Inside each driven wheel of a rover, a fixed part must hold the motor and serve as the wheel's axle. Positions lie along the axle from the tread's middle, positive toward the leg.

- Gearhead: 52 mm across, face at −62, 32 mm pilot 3 mm high, four M5 on a 40 mm circle.
- Motor: 60 mm across, from 19 to 64. Motor and gearhead go in from the leg's side.
- Wheel bearings: two of 60 × 78 × 10 mm, outer faces at −62 and 12, fitted from the other side; a spacer from −52 to 2 holds their inner rings apart, and a standard 60 mm circlip keeps them on.
- The turning wheel closes the outer end at −74.
- Leg's end cap: face at 94, 88 mm across, 60.9 mm pilot 2 mm deep, four M5 screws on a 78 mm circle.
- Loads: 850 N across the axle at the tread's middle; 45 N·m peak from the gearhead.
- Six a year, in dust.

The bearings' bore is 60 mm and the gearhead is 52, so the gearhead fits inside the axle. A stepped tube then does both jobs. I turn it from 6061-T6, which is light and leads heat away from the motor.

The nose is a 6 mm wall with the pilot bore and screw holes. It ends at −68, so the M5 heads still clear the wheel by 1 mm. Behind it the bore is 54 mm, and 61 mm round the motor.

Outside, the bearings go on over the nose, the far one up to a 64 mm shoulder and the other up to the spacer, and the circlip's groove lies in front of them. Their seats are 60.01 mm, a light press. Between the seats I relieve the outside to 57 mm, so that the far bearing needs pressing only over the seats.

The wall round the motor is only 1.5 mm. At the flange 850 N × 86 mm = 73 N·m acts on 4,500 mm³, which gives 16 MPa. The flange is 8 mm thick for the M5 threads.

The model, in build123d:

```python
"""Motor housing."""

import math
from build123d import *

DRUM_FRONT, DRUM_BACK = -62, 12  # outer faces of the two wheel bearings
CAN_NOSE, CAN_END, CAN_FLANGE_D = -68, 94, 88
BEARINGS = {"6004": (20, 42, 12), "6005": (25, 47, 12), "F6800": (10, 19, 5), "6812": (60, 78, 10)}
CLEAR = {2.5: 2.9, 3: 3.4, 4: 4.5, 5: 5.5, 6: 6.6, 8: 9}
SNUG = 0.01
HERE = Location()
OVER = Rot(180, 0, 0)


def sin(a):
    return math.sin(math.radians(a))


def cos(a):
    return math.cos(math.radians(a))


def circle(d, count, z=0, start=0, turn=HERE):
    return [Pos(d / 2 * cos(a), d / 2 * sin(a), z) * turn for a in (start + 360 * k / count for k in range(count))]


def lifted(spots, by, turn=HERE):
    return [spot * Pos(0, 0, by) * turn for spot in spots]


GEARHEAD_BOLTS = circle(40, 4, DRUM_FRONT, 45, OVER)
CAN_BOLTS = circle(78, 4, CAN_END)


def rod(d, z0, z1, spots=(HERE,), mode=Mode.ADD):
    with Locations(*lifted(spots, (z0 + z1) / 2)):
        Cylinder(d / 2, abs(z1 - z0), mode=mode)


def turned(*section):
    """Revolves a closed section of (diameter, z) corners about z; a third figure is the corner's chamfer."""
    points = []
    for before, here, after in zip(section[-1:] + section[:-1], section, section[1:] + section[:1]):
        a, b, c = (Vector(p[0] / 2, p[1]) for p in (before, here, after))
        points += [b + (p - b).normalized() * here[2] for p in (a, c)] if len(here) > 2 else [b]
    with BuildSketch(Plane.XZ) as sketch:
        with BuildLine():
            Polyline(*points, close=True)
        make_face()
    revolve(sketch.sketch, axis=Axis.Z)


def waist(outside, d, z0, z1):
    """The corners of a relief in a turned barrel."""
    return (outside, z0), (d, z0), (d, z1), (outside, z1)


def holes(spots, d, depth):
    rod(d, 0, -depth, spots, Mode.SUBTRACT)


seat, groove = BEARINGS["6812"][0] + SNUG, DRUM_FRONT - 2.15
with BuildPart() as housing:  # takes the gearhead's 32 pilot and four M5 on 40
    turned((32.05, CAN_NOSE), (seat, CAN_NOSE, 0.8), (seat, groove), (57, groove), (57, DRUM_FRONT), (seat, DRUM_FRONT), *waist(seat, 57, DRUM_FRONT + 13, DRUM_BACK - 13),
           (seat, DRUM_BACK), (64, DRUM_BACK), (64, CAN_END - 8), (CAN_FLANGE_D, CAN_END - 8, 0.5), (CAN_FLANGE_D, CAN_END, 0.5), (61, CAN_END, 0.5), (61, 18.5), (54, 18.5, 0.5), (54, DRUM_FRONT), (32.05, DRUM_FRONT))
    holes(lifted(GEARHEAD_BOLTS, DRUM_FRONT - CAN_NOSE), CLEAR[5], DRUM_FRONT - CAN_NOSE)
    holes(CAN_BOLTS, 5, 8)

result = housing.part
```
